Wanted: the short outrigger that carries the long edge of a robot's picking table. Each table has four, so 1,200 a year.

Datum: the table's centre line; y outward, in mm.
- Inner end: meets the flat side of a frame rail 30 high, at y 186. The tops are level, because the plastic table top lies on them.
- Outer end: a steel tab is screwed to the table's rim, its inner face at y 324. The tab's tongue, 24 wide and 6 thick, reaches in to y 283 with its upper face 2 below the frame's top. It must slide 6 in and out as the plastic grows, and must not lift.
- Load: at worst the table's whole 50 kg rests on one outer end.

The tongue needs a sleeve that guides it and holds it down, and the table needs an arm. Square tube is both at once. I use 30 x 30 x 2 mm S235, as high as the rail, so that it welds on flush with nothing but a square saw cut.

Inside it is 26 mm wide, so the 24 mm tongue slides freely, and the 2 mm upper wall lies right on the tongue and keeps the table from lifting. Welded tube has a bead inside along its seam, so the seam goes at the bottom, where the tongue leaves 20 mm free.

The length is 131 mm. That ends the tube at y 317, about 7 mm short of the tab, which leaves room for the 6 mm of travel. With 50 kg on the end, 490 N x 131 mm = 64 N m, and the tube's section modulus of 1,865 mm³, with its corners rounded, gives 34 MPa. The size comes from the fit; strength is to spare.

The part in FreeCAD (millimetres):

```python
"""Side stub. It lies along x here: x is the brief's y, from the table's centre line, and z = 0 is the tube's mid-height."""

import FreeCAD as App
import Part
from FreeCAD import Vector

TUBE = 30
TUBE_WALL = 2
TABLE_W = 670
TABLE_WALL = 4
RAIL_Y = 171
TAB_T = 6
TAB_FLOAT = 8
STUB_END = TABLE_W / 2 - TABLE_WALL - TAB_T - TAB_FLOAT


def rounded_bar(start, end, w, h, radius):
    bar = Part.makeBox(end - start, w, h, Vector(start, -w / 2, -h / 2))
    long_edges = [e for e in bar.Edges if e.BoundBox.XLength > 1]
    return bar.makeFillet(radius, long_edges)


def tube(start, end, w=TUBE, h=TUBE):
    outer = rounded_bar(start, end, w, h, 1.5 * TUBE_WALL)
    inner = rounded_bar(start, end, w - 2 * TUBE_WALL, h - 2 * TUBE_WALL, 0.5 * TUBE_WALL)
    return outer.cut(inner)


stub = tube(RAIL_Y + TUBE / 2, STUB_END)

result = stub
Part.show(result)
```
